In a prosthetic ankle a 20 mm shaft slides down 6 mm and turns 14 degrees each way; this part guides it and ties it to the foot's springs. Heights count from the top of the springs' two stacked tongues, together 10 mm thick, with a 28.4 mm hole on the axis and a 3.2 mm hole 17.3 ahead. At rest the shaft's head is 18 above. Through the shaft, side to side, goes a flat pin 8 x 4 and 26 long, centred 2.5 below, its tips tapered to 6 wide; it must end the twist and keep the shaft in, against 50 N m. A rubber ring, 35 outside and 27 inside, stands 4 above on twelve 3 mm pegs, 2 long, at 15.2 radius. A shroud of 42 mm bore surrounds everything. The shaft brings 166 N m of bending, in wet and grit. Yearly need: 500.

Bending sets the length. Two bushes, 10 mm long and 21.5 apart between centres, take 166 / 0.0215 = 7.7 kN each, or 39 MPa, which lined bushes stand. Below the lower one, a lip at the sleeve's foot holds a 20 x 1.2 O-ring, which scrapes wet and grit off the shaft.

The sleeve is turned from 42CrMo4 bar, tempered to 30 HRC and zinc-plated. A 4 mm flange sits on the tongues, and an M28 x 1 thread below takes a nut. Tightened to 280 N m, it clamps with about 70 kN, so the tongues don't slip. A reamed hole in the flange takes a dowel that squares the sleeve to the foot.

Two milled windows, 12.1 mm wide, let the pin drop 6 mm and stop it at 14 degrees. Where they run into the thread they leave about 120 mm2 of wall, so the clamping pulls there with some 580 MPa. Their corners are relieved to 1.6 mm radius against cracks. The boss ends 12 mm up, where the shaft's head lands after its 6 mm. Twelve holes in the flange hold the ring's pegs.

CAD program (OpenSCAD, mm):

```openscad
// Guide sleeve. Z counts from 2.5 above the top of the tongues; X points ahead.

$fn = 96;
eps = 0.01;

DOWEL_PRESS = 0.03;
SHOCK_TRAVEL = 6;
TWIST = 14;
TONGUE_TOP = -2.5;
CEILING = 15.5;
GUIDE_FOOT = -25.5;
GUIDE_TOP = CEILING - SHOCK_TRAVEL;
SHOCK_BUSH_D = 22;
GUIDE_THREAD = 28;
GUIDE_BOSS_R = 13;
GUIDE_FLANGE_R = 20.95;
RING_FOOT = 1.5;
GUIDE_LIP = [10.3, GUIDE_FOOT + 0.6];
GUIDE_NOSE_R = 12.7;
GUIDE_NOSE_TOP = -22;
GUIDE_SLEEVE = [
    [GUIDE_LIP[0], GUIDE_FOOT],
    [GUIDE_NOSE_R - 1, GUIDE_FOOT],
    [GUIDE_NOSE_R, GUIDE_FOOT + 1],
    [GUIDE_NOSE_R, GUIDE_NOSE_TOP],
    [GUIDE_THREAD / 2, GUIDE_NOSE_TOP + 0.8],
    [GUIDE_THREAD / 2, TONGUE_TOP],
    [GUIDE_FLANGE_R, TONGUE_TOP],
    [GUIDE_FLANGE_R, RING_FOOT],
    [GUIDE_BOSS_R, RING_FOOT],
    [GUIDE_BOSS_R, GUIDE_TOP],
    [SHOCK_BUSH_D / 2 + 1, GUIDE_TOP],
    [SHOCK_BUSH_D / 2, GUIDE_TOP - 1],
    [SHOCK_BUSH_D / 2, GUIDE_LIP[1]],
    GUIDE_LIP
];
STOP_PIN_T = 4;
STOP_PIN_L = 26;
STOP_PIN_TIP = 6;
STOP_PIN_Z = -5;
STOP_WAIST = STOP_PIN_TIP / 2 + STOP_PIN_L / 2 * tan(TWIST);
WINDOW_HALF = STOP_WAIST * cos(TWIST);
WINDOW_CORNER = 1.6;
WINDOW_FOOT = STOP_PIN_Z - STOP_PIN_T / 2 - SHOCK_TRAVEL - 0.3;
WINDOW_TOP = STOP_PIN_Z + STOP_PIN_T / 2;
RING_PEG_D = 3;
RING_PEG_L = 2;
RING_PEG_R = 15.2;
KEY_X = 17.3;
KEY_D = 3;

// A flat-ended hole, down from the top of the flange.
module flange_hole(d, depth) {
    translate([0, 0, RING_FOOT - depth])
        cylinder(d = d, h = depth + 1);
}

// The window for the stop pin, with its corners relieved.
module stop_window() {
    inset = 0.75 * WINDOW_CORNER;
    translate([-WINDOW_HALF, WINDOW_FOOT])
        square([2 * WINDOW_HALF, WINDOW_TOP - WINDOW_FOOT]);
    for (x = [-WINDOW_HALF + inset, WINDOW_HALF - inset],
         z = [WINDOW_FOOT + inset, WINDOW_TOP - inset])
        translate([x, z])
            circle(WINDOW_CORNER);
}

difference() {
    rotate_extrude($fn = 192)
        polygon(GUIDE_SLEEVE);

    rotate([90, 0, 0])
        linear_extrude(height = 2 * GUIDE_THREAD, center = true)
            stop_window();

    translate([KEY_X, 0, 0])
        flange_hole(KEY_D - DOWEL_PRESS, RING_FOOT - TONGUE_TOP + eps);

    for (a = [15 : 30 : 345])
        rotate([0, 0, a])
            translate([RING_PEG_R, 0, 0])
                flange_hole(RING_PEG_D, RING_PEG_L);
}
```
